This housing carries the axle of one driven wheel under a robot's deck, and holds the wheel's gear motor. From the motor's face, along the axle: the motor has a 42 mm pilot 3.9 mm long and four M5 threads on a 52 mm circle; two 6805 bearings (25 x 37 x 7) sit on the axle between 4 and 37 mm, with a 19 mm long spacer between their outer rings, followed by a 28.5 mm collar; a side panel lies at 40 mm and the wheel's middle at 85. The deck's underside is 32 mm above the axis, with countersunk M6 holes 35 mm to either side, at 8 and 32 mm, and a floor plate lies 38 mm below the axis; the wheel pushes up with at most 610 N, the motor's peak torque is 60 N m, and 90 blocks are needed a year.

The wheel hangs 51.5 mm outside the outer bearing, and the bearings' middles are only 26 mm apart, so the outer one takes 610 × 77.5 / 26 = 1.8 kN. Both seats therefore have to be truly in line. I make them one bore, cut from the motor's side in one setting, and both bearings go in that way.

A 3 mm lip with a 33 mm hole stops the outer bearing and lets the axle's collar through. At the other end the motor's pilot closes the bore and keeps the bearings in.

The block is 90 x 64 x 40 mm, milled from 6061 on both sides. Its top meets the deck, with four M6 threads 14 mm deep, and its underside stays 6 mm above the floor plate. The motor's screws pass through 32 mm of metal from the wheel's side, with their heads sunk 8 mm, so that they stay 3 mm clear of the panel, which lies against the block's face.

CAD program (FreeCAD, mm):

```python
"""Wheel block. z runs outward along the axle, with the motor's face at z = 170, and y points down. Both bearings go in from the motor's side, and the motor's pilot keeps them against the lip."""

import math
import FreeCAD as App
import Part
from FreeCAD import Vector

PITCH = {2: 0.4, 2.5: 0.45, 3: 0.5, 4: 0.7, 5: 0.8, 6: 1, 8: 1.25}
CLEARANCE = {2: 2.2, 2.2: 2.6, 2.5: 2.7, 2.9: 3.4, 3: 3.2, 3.5: 3.9, 4: 4.3, 5: 5.3, 6: 6.4, 8: 8.4}
COUNTERBORE = {2: 4.2, 2.2: 4.8, 2.5: 5, 2.9: 6.2, 3: 6.2, 4: 8, 5: 9.5, 6: 11}
SLIP = 0.04
LEAD_IN = 0.5
TIGHT = 0.01  # the seats of bearings: m5 and N7
BALL_BEARINGS = {6801: (12, 21, 5), 6802: (15, 24, 5), 6804: (20, 32, 7), 6805: (25, 37, 7)}
FAR = 400  # a cut that runs right through
Y = Vector(0, 1, 0)
Z = Vector(0, 0, 1)
HERE = (Vector(0, 0, 0), Z)


def sin(degrees):
    return math.sin(math.radians(degrees))


def cos(degrees):
    return math.cos(math.radians(degrees))


def facing(origin, way):
    """A spot: a place whose z points along way. A screw's head lies on its +z side."""
    return Vector(*origin), way


def grid(xs, ys, zs, way):
    return [facing((x, y, z), way) for x in xs for y in ys for z in zs]


def both(size):
    return (-size, size)


def ring(pcd, count, z=0, way=Z):
    """Spots on a bolt circle round z."""
    turns = [180 / count + k * 360 / count for k in range(count)]
    return [facing((pcd / 2 * cos(a), pcd / 2 * sin(a), z), way) for a in turns]


def post(d, z0, z1, spot=HERE):
    origin, way = spot
    return Part.makeCylinder(d / 2, z1 - z0, origin + way * z0, way)


def posts(spots, d, z0, z1):
    return [post(d, z0, z1, spot) for spot in spots]


def cone(d0, d1, z0, z1, spot=HERE):
    origin, way = spot
    return Part.makeCone(d0 / 2, d1 / 2, z1 - z0, origin + way * z0, way)


def tap(spots, size, depth):
    """Tapped holes under the spots; a blind one is drilled two pitches deeper."""
    return posts(spots, size, -depth, 0.5) + posts(spots, round(size - PITCH[size], 1), -depth - 2 * PITCH[size], 0)


def clear(spots, size, grip, sunk):
    """Clearance holes over the spots, through grip; above it a counterbore of depth sunk takes the head."""
    return posts(spots, CLEARANCE[size], -0.5, grip + 0.5) + posts(spots, COUNTERBORE[size], grip, grip + sunk)


def seat(spot, d, depth, lead_in=LEAD_IN):
    """A bore under the spot, with its lead-in."""
    return [post(d, -depth, 0, spot), cone(d, d + 2 * lead_in, -lead_in, 0, spot)]


def bearing_seats(bearing):
    """Shaft, bore and width."""
    bore, outside, width = BALL_BEARINGS[bearing]
    return bore + TIGHT, outside - TIGHT, width


BLOCK_SPAN, BLOCK_HALF, BLOCK_BOLTS = (170, 210), (45, 32), (35, 12)
GEARMOTOR_PCD = 52
GEARMOTOR_PILOT = 42
AXLE_SEAT = (25, 174, 207)
BLOCK_LIP = 33  # its bore, and that of the spacer between the bearings
BLOCK_SPOTS = grid(both(BLOCK_BOLTS[0]), [-BLOCK_HALF[1]], [sum(BLOCK_SPAN) / 2 + z for z in both(BLOCK_BOLTS[1])], -Y)

z0, z1 = BLOCK_SPAN
_, first, last = AXLE_SEAT

housing = Part.makeBox(2 * BLOCK_HALF[0], 2 * BLOCK_HALF[1], z1 - z0, Vector(-BLOCK_HALF[0], -BLOCK_HALF[1], z0))
housing = housing.makeFillet(3, [e for e in housing.Edges if e.BoundBox.ZLength > 1])

tools = [post(BLOCK_LIP, -FAR, FAR)]
tools += seat(facing((0, 0, z0), -Z), GEARMOTOR_PILOT + SLIP, first - z0 + 0.5)
tools += seat(facing((0, 0, first + 0.5), -Z), bearing_seats(6805)[1], last - first - 0.5)
tools += clear(ring(GEARMOTOR_PCD, 4, z0), 5, 32, z1 - z0 - 32)
tools += tap(BLOCK_SPOTS, 6, 14)
for tool in tools:
    housing = housing.cut(tool)

result = housing.removeSplitter()
Part.show(result)
```
